A safety switch on a robot's fixed base must know when the turntable stands within a certain arc, and this part on the turntable's rim tells it so. The rim is machined, 405 mm in radius and 30 mm high; the inductive switch, 18 mm across, looks at it from radius 424 with its axis 6 mm below the rim's mid-height, is surely on within 6.5 mm of steel and surely off beyond 11.6 mm. It must sense from −99° to −25° on the turntable (counter-clockwise from straight ahead, seen from above) and nowhere else, while strips it cannot sense carry on flush at both ends, 26 mm high and 420 mm in outer radius; the rim passes at 1 m/s near people's hands, and 300 sets are built a year.

The switch answers to steel, so the band is mild steel: a straight strip, laser cut and then rolled to the rim. That wastes far less than cutting an arc from plate.

At 15 mm thick its face passes the switch at 4 mm, inside the sure range, while the bare rim stays 19 mm away, well outside it. The band covers exactly 74°, about 533 mm along its middle.

At 26 mm high it sits 2 mm inside each edge of the rim. Because the switch looks low, the lowest 2 mm of its face see past the band; I accept that, and the switching must be tried.

Four M6 countersunk screws hold it, the outer two 4° from the ends. Their heads sink below the face, so nothing can strike the switch. Both outer edges are broken by 0.5 mm for hands, and the band is powder coated.

CAD program (build123d, mm):

```python
"""Rim band. The zone switch's cam, on the machined rim. z is the turntable's axis, from the rim's mid-height, and x points straight ahead on the turntable.

The switch stands at the base's rear, so it senses the band only while the turntable faces 81 to 155 degrees to the right of the base's front."""

import math
from typing import NamedTuple
from build123d import *

LEAD_IN = 0.8
EDGE_BREAK = 0.5
G_QUARTER = 13.16  # pipe thread G 1/4, ISO 228
PITCH = {3: 0.5, 4: 0.7, 5: 0.8, 6: 1, 8: 1.25, 10: 1.5, 12: 1.75, G_QUARTER: 1.337, 16: 2, 18: 1, 20: 2.5, 22: 1.5, 24: 2, 25: 1.5, 30: 2}
CLEARANCE = {3: 3.4, 4: 4.5, 5: 5.5, 6: 6.6, 8: 9, 10: 11, 12: 13.5, 16: 17.5}


def polar(radius, angle, about=(0, 0)):
    return (about[0] + radius * math.cos(math.radians(angle)), about[1] + radius * math.sin(math.radians(angle)))


DECK_D = 810
BAND_T = 15
BAND_H = 26
BAND_START = -99
BAND_ARC = 74
BAND_R = DECK_D / 2 + 0.05
BAND_SCREWS = [BAND_START + 4 + (BAND_ARC - 8) * k / 3 for k in range(4)]


def sector(inner, outer, start, arc, z0, z1):
    """Part of a ring about the z axis."""
    return Solid.revolve(Rot(0, 0, start) * half_section([(inner, z0), (outer, z0), (outer, z1), (inner, z1)]), arc, Axis.Z)


def chamfered(profile):
    """The corners (r, z) of a turned profile, in which a third number breaks that corner."""
    corners = []
    for before, p, after in zip(profile[-1:] + profile, profile, profile[1:] + profile[:1]):
        for q in (before, after) if len(p) > 2 else ():
            share = p[2] / math.dist(p[:2], q[:2])
            corners.append((p[0] + (q[0] - p[0]) * share, p[1] + (q[1] - p[1]) * share))
        corners += [p] * (len(p) == 2)
    return corners


def half_section(profile):
    return Face(Wire.make_polygon([(r, 0, z) for r, z in chamfered(profile)]))


class Bore(NamedTuple):
    """A machined hole: "drill", "countersunk", "ream", "tap" (d is the thread's size), "sink" (a flat counterbore) or "seat" (a fitting one, with a lead-in)."""
    kind: str
    at: tuple
    along: tuple
    d: float
    depth: float
    through: bool = True
    other_pitch: float = 0

    @property
    def pitch(self):
        return self.other_pitch or PITCH.get(self.d, 0)

    @property
    def lead(self):
        """The width of the cone at its mouth."""
        return {"ream": LEAD_IN, "seat": LEAD_IN, "countersunk": 0.56 * self.d}.get(self.kind, 0)

    @property
    def drill(self):
        return {"tap": round(self.d - self.pitch + 0.001, 1), "ream": self.d - 0.3}.get(self.kind, self.d)

    @property
    def drilled_depth(self):
        return self.depth + (0 if self.through else 3 * self.pitch if self.kind == "tap" else 0.5 if self.kind == "ream" else 0)


def cutters(holes):
    """What the holes take away, drill points and lead-ins included."""
    solids = []
    for h in holes:
        r, lead = h.d / 2, h.lead
        profile = [(0, -1), (r + lead, -1)] + [(r + lead, 0), (r, lead)] * (lead > 0)
        if h.through:
            profile += [(r, h.depth - lead), (r + lead, h.depth), (r + lead, h.depth + 1), (0, h.depth + 1)] if h.kind == "ream" else [(r, h.depth), (0, h.depth)]
        else:
            profile += [(r, h.depth)] + [(h.drill / 2, h.depth), (h.drill / 2, h.drilled_depth)] * (h.kind != "drill") + [(0, h.drilled_depth + 0.3 * h.drill)]
        solids.append(Plane(h.at, z_dir=h.along) * Solid.revolve(half_section(profile), 360, Axis.Z))
    return solids


def radial(kind, d, depth, radius, angle, z, through=True):
    """A hole toward the z axis."""
    return [Bore(kind, (*polar(radius, angle), z), (*polar(-1, angle), 0), d, depth, through)]


def band_holes(angles):
    return [h for a in angles for h in radial("countersunk", CLEARANCE[6], BAND_T + 1, BAND_R + BAND_T, a, 0)]


start = BAND_START
arc = BAND_ARC
screws = BAND_SCREWS
edge = EDGE_BREAK

with BuildPart() as strip:
    add(sector(BAND_R, BAND_R + BAND_T, start, arc, -BAND_H / 2, BAND_H / 2))
    if edge:
        chamfer(strip.edges().filter_by(GeomType.CIRCLE).group_by(SortBy.RADIUS)[-1], edge)
    add(cutters(band_holes(screws)), mode=Mode.SUBTRACT)

result = strip.part
```
